Thin plastic skins on a survey drone's wing ripple unless something backs them. This part backs both skins in the bay just outboard of the left boom. Datum: x from the centreline, y aft from the root's leading edge, z from the chord plane; mm.

- Bay: x 604 to 828.5, between a spar's end and a rib.
- Inside of the skins: 1 under a NACA 4416 surface, whose leading edge runs from y 25 to 37 and trailing edge lies at y 286.
- No skin may span more than 38 unsupported.
- A Ø30 spar at y 120, z 9, is already in place.
- Thin cables are laid in later from below, between y 143 and 175, up to z 10.5; they need room for loops of slack.
- The part goes in from above, before the skins.
- Bonded all round; as light as possible.
- 150 a year.

The part carries only skin pressure, so rigid foam is enough. It is routed from both faces in two set-ups, which suits 150 a year and needs no mould.

The spar is there first and the cables follow from below, so everything opens downward. A 30.2 mm slot with a round top drops over the spar and leaves about 5 mm of foam above it. Both end walls are notched from y 140 to 178, up to z 11, for the cables.

Most of the block is then removed. Five windows go right through and leave webs along the span, mostly 6 mm thick. The widest window is 38 mm, the skin's limit. It lies over the cable notches, so the slack has the full depth of the wing. The others are 24 to 33 mm wide.

The foam ends at y 262, before it becomes too thin to handle.

The part in CadQuery (millimetres):

```python
"""Left wing core C."""

import math
import cadquery as cq

GLUE = 0.1  # bond line
RIB = 3
ROOT_X = 129
TIP_X = 1875
WING = ((ROOT_X, 0, 286, 45.8, 11.4), (TIP_X, 92, 194, 31, 7.8))
WING_SKIN = 1
MAIN_SPAR = (120, 9, 30)
REAR_SPAR_END = 604
RIB_X = 830
CORE_NOSE, CORE_END = 3, 262  # foam cores back the skins from this far behind the nose to this y
CORE_WEB, CORE_WINDOW, CORE_CORNER = 6, 38, 5  # webs along the span, at most 38 skin thicknesses apart, keep a skin flat to 0.35% of strain
MIDDLE_DUCT = ((140, 178), 11)
FAR = 2000


def about(middle, size):
    return middle - size / 2, middle + size / 2


def rounded(xs, ys, radius):
    return (
        cq.Sketch()
        .push([(sum(xs) / 2, sum(ys) / 2)])
        .rect(xs[1] - xs[0], ys[1] - ys[0])
        .reset()
        .vertices()
        .fillet(radius)
    )


def foil_row(rows, x):
    """Leading edge, chord, thickness and camber at x."""
    share = (x - rows[0][0]) / (rows[1][0] - rows[0][0])
    return [a + (b - a) * share for a, b in zip(rows[0][1:], rows[1][1:])]


def foil_point(row, t, inset=0.0, edge=1.1):
    """The point y + iz of a NACA four-digit section; t runs from -1 (lower trailing edge) round the nose to 1."""
    def point(t):
        nose, chord, thickness, camber = row
        s = t * t
        half = 5 * thickness * (0.2969 * abs(t) - 0.126 * s - 0.3516 * s ** 2 + 0.2843 * s ** 3 - 0.1036 * s ** 4) + edge * s
        return complex(nose + chord * s, camber * (1 - ((s - 0.4) / (0.4 if s < 0.4 else 0.6)) ** 2) + math.copysign(half, t))

    along = point(t + 1e-4) - point(t - 1e-4)
    return point(t) - 1j * inset * along / abs(along)


def foil_wire(x, inset, cut):
    """The section at x, inset under the skin and cut off at a y."""
    row = foil_row(WING, x)
    end = math.sqrt((cut - row[0]) / row[1])
    points = [foil_point(row, end * k / 16, inset) for k in range(-16, 17)]
    points = [(p.real, p.imag) for p in points]
    points[0], points[-1] = (cut, points[0][1]), (cut, points[-1][1])
    return (
        cq.Workplane("YZ", origin=(x, 0, 0))
        .spline(points, parameters=[float(k) for k in range(len(points))])
        .close()
        .val()
    )


x0, x1 = REAR_SPAR_END + GLUE, RIB_X - RIB / 2 - GLUE
nose0, nose1 = [foil_row(WING, x)[0] + CORE_NOSE for x in (x0, x1)]

# Foam that stands in a bay and backs both skins
foil = cq.Solid.makeLoft([foil_wire(x, WING_SKIN + GLUE, CORE_END) for x in (x0, x1)], True)
plan = (
    cq.Workplane("XY", origin=(0, 0, -50))
    .polyline([(x0, nose0), (x1, nose1), (x1, CORE_END), (x0, CORE_END)])
    .close()
    .extrude(100)
)
foam = cq.Workplane(obj=foil).intersect(plan)

# It drops over the spar
spar_y, spar_z, spar_d = MAIN_SPAR
slot = about(spar_y, spar_d + 2 * GLUE)
foam = foam.cut(
    cq.Workplane("YZ")
    .placeSketch(rounded(slot, (-50, spar_z + spar_d / 2 + GLUE), spar_d / 2 + GLUE - 0.001))
    .extrude(FAR)
)

# The duct for the leads opens downward too
duct, duct_top = MIDDLE_DUCT
foam = foam.cut(
    cq.Workplane("XY", origin=(0, duct[0], -50))
    .box(FAR, duct[1] - duct[0], duct_top + 50, centered=False)
)

# The openings through the core: evenly between its slots, and over the wide duct
windows = [duct]
for front, rear in ((nose1, slot[0]), (duct[1], CORE_END)):
    count = math.ceil((rear - front - CORE_WEB) / (CORE_WINDOW * WING_SKIN + CORE_WEB))
    pitch = (rear - front - CORE_WEB) / count
    windows += [(front + k * pitch + CORE_WEB, front + (k + 1) * pitch) for k in range(count)]

for ys in windows:
    foam = foam.cut(
        cq.Workplane("XY", origin=(0, 0, -50))
        .placeSketch(rounded((x0 + CORE_WEB, x1 - CORE_WEB), ys, CORE_CORNER))
        .extrude(100)
    )

result = foam
```
